Two swing links, one above the other, pull on the AGV's body at each corner. Each pair is held in a fork of two equal lugs, and you are designing the lug.

It stands on the upright face of a steel box that is 190 mm high, with a 12 mm floor and a 10 mm roof. The pins are 40 mm in diameter. Their axes are 55 mm from the face, and 31 and 151 mm above the underside of the box's floor. Each pin is kept by a plate with two M8 screws, 44 mm apart upright, on a line 27 mm from the pin's axis toward the box.

A fork's lower pin takes up to 53 kN and its upper pin 34 kN, away from the box and up to 32° downward. An off-centre load adds 8 kN up or down at the lower pin. All the pins of a box must line up. Go no more than 9 mm below the box. Eighty a year.

Each lug takes half a fork's load. At the lower pin, 53 kN at 32° and 8 kN straight down make 58 kN together, so a lug takes at most 29 kN. On a 40 mm pin in 20 mm plate that is 29,000/800 = 36 MPa. The lug is therefore a simple laser-cut plate of S355, welded to the box.

Both eyes sit in one plate, 192 mm high, so a single foot carries both links. The foot is 185 mm high and reaches the edges of the box's floor and roof. The pull then goes into those plates and does not bend the wall between them. The plate ends 5 mm below the box, inside the room allowed.

There are 16 mm of steel round the outer sides of the eyes, and the two free corners are rounded at 26 mm.

Welding pulls lugs out of line. The eyes are therefore cut undersize and bored to 40 mm after welding, in line across the box. The four M8 threads for the keepers are tapped afterwards, from the finished bores.

The part in CadQuery (millimetres):

```python
"""Body lug. The origin is midway between the pins; +x points away from the box and +y points down, so "high" is the foot's lower end."""

import cadquery as cq

LINK_GAP = 120
EYE_R = 36
PIN_D = 40
LUG_T = 20
LUG_REACH = 55
LUG_R = 26
KEEPER = (25, 64, 6)
KEEPER_PITCH = 44
KEEPER_SINK = 6
KEEPER_PLAY = 0.5


def shifted(points, du, dv=0):
    return [(u + du, v + dv) for u, v in points]


LUG_PINS = [(0, s * LINK_GAP / 2) for s in (1, -1)]
KEEPER_HOLES = [(0, s * KEEPER_PITCH / 2) for s in (1, -1)]


def keeper_x(d):
    """The middle of the keeper of a pin of this diameter, toward the lug's foot."""
    return KEEPER_SINK - d / 2 - KEEPER_PLAY - KEEPER[0] / 2


eyes = LUG_PINS
d = PIN_D
low = -94
high = 91
knee = 35

bottom, top = min(eyes[-1][1] - EYE_R, low), eyes[0][1] + EYE_R

result = (
    cq.Workplane("XY")
    .polyline([(-LUG_REACH, low), (-35, bottom), (EYE_R, bottom), (EYE_R, top), (-knee, max(top, high)), (-LUG_REACH, high)])
    .close()
    .extrude(LUG_T)
    .edges("|Z")
    .edges(">X")
    .fillet(LUG_R)
    .faces(">Z")
    .workplane(origin=(0, 0, 0))
    .pushPoints(eyes)
    .hole(d)
    .pushPoints([q for _, y in eyes for q in shifted(KEEPER_HOLES, keeper_x(d), y)])  # from the finished bore, through both lugs of a fork
    .hole(8)
)
```
